A small robot hangs from a log by hooks, each a stack of four flat fingers. This is one of the two inner ones. Datum: the log's axis, y to the rear, z up, angles from +y towards +z.

- The log is 54.6 mm in diameter. With the robot at rest its crest lies at 107°.
- Two rods of 6 mm bear on the bark, centred 30.35 mm from the axis at 85° and 135°. The finger holds them against falling inward.
- M3 ties pass at (-4, 35), (40, 18) and (64, 4). The last two carry the load away.
- A motor body fills y 35 to 55 and z -42 to -2, and passes through the finger's plane.
- Its share of the load is 7.3 N.
- The hook must have to rise at least 5 mm before it can slip off, and should bite if pushed sideways.
- Two a year, indoors.

Everything asked for lies in one plane, so the finger is a flat outline laser-cut from 2.5 mm ABS.

Each rod sits in a 6.2 mm hole that breaks through the inner edge. The mouth is about 4.6 mm wide, so a 6 mm rod shows through but cannot fall out. The edge between is a saw of 1.5 mm teeth with tips at 28.35 mm radius. The rods reach in to 27.35 mm, so the teeth stand 1 mm off the bark until the hook is pushed aside.

The lip runs to 151°, 44° past the crest. The hook must rise 27.3 - 28.35 x cos 44° = 6.9 mm to come off.

A 23 mm wide notch, open below, straddles the motor with 1.5 mm each side. The most bent section is 13.7 mm deep, at 55°: 7.3 N x 29 mm / 78 mm³ = 2.7 MPa, low for ABS. The tie holes are 3.2 mm.

The model, in FreeCAD:

```python
"""Hook inner finger. The origin is on the log's axis; x here is the brief's y, y is its z, and the thickness runs along the log."""

import FreeCAD as App
import Part
from FreeCAD import Vector
from math import cos, radians, sin

M3_CLOSE = 3.2
SERVO_W = 20
GRIP = (45, -32)
FINGER_T, TOOTH_H, TOOTH_STEP, BITE_R = 2.5, 1.5, 10, 27.35
HOOK_TIP, HOOK_BACK, HOOK_HEEL = [(-44, 22.5), (-42, 30)], [(-2, 47), (50, 26), (72, 6)], -30
HOOK_TEETH = (150, 0)
HOOK_R, RUNNER_ANGLES = BITE_R + 1, (85, 135)
RUNNER_D = 6
RUNNER_PLAY = 0.2
HOOK_TIES = [(-4, 35), (40, 18), (64, 4)]


def polar(r, angle):
    return r * cos(radians(angle)), r * sin(radians(angle))


def teeth(first, last, tips):
    """A saw edge round the log, from one angle to the other, with its tips on that radius."""
    count = round(abs(last - first) / TOOTH_STEP)
    step = (last - first) / count
    points = []
    for k in range(count + 1):
        points += [polar(tips, first + step * (k - 0.1)), polar(tips, first + step * (k + 0.1)), polar(tips + TOOTH_H, first + step * (k + 0.5))]
    return points[:-1]


def near(plate, *points):
    """The upright edges of a plate that stand at these points."""
    return [min(plate.Edges, key=lambda e: e.CenterOfMass.distanceToPoint(Vector(*p, FINGER_T / 2))) for p in points]


RUNNERS = [polar(BITE_R + RUNNER_D / 2, angle) for angle in RUNNER_ANGLES]


def hook_outline():
    """The outline of the fixed upper jaw, which straddles the servo."""
    rear, half = HOOK_BACK[-1][0], SERVO_W / 2 + 1.5
    belly = [(GRIP[0] + half, HOOK_HEEL), (GRIP[0] + half, 0), (GRIP[0] - half, 0), (GRIP[0] - half, -4), (HOOK_R + 1, -4)]
    points = [*HOOK_TIP, *HOOK_BACK, (rear, HOOK_HEEL), *belly, *teeth(*HOOK_TEETH, HOOK_R)[::-1]][::-1]
    return Part.Face(Part.makePolygon([Vector(x, y, 0) for x, y in points + points[:1]]))


finger = hook_outline().extrude(Vector(0, 0, FINGER_T))
finger = finger.makeFillet(3, near(finger, *HOOK_TIP, *HOOK_BACK, (HOOK_BACK[-1][0], HOOK_HEEL)))

# A hole for each tie and a keyhole for each runner
holes = [Part.makeCylinder(M3_CLOSE / 2, FINGER_T + 2, Vector(x, y, -1)) for x, y in HOOK_TIES]
holes += [Part.makeCylinder((RUNNER_D + RUNNER_PLAY) / 2, FINGER_T + 2, Vector(x, y, -1)) for x, y in RUNNERS]

result = finger.cut(holes)
Part.show(result)
```
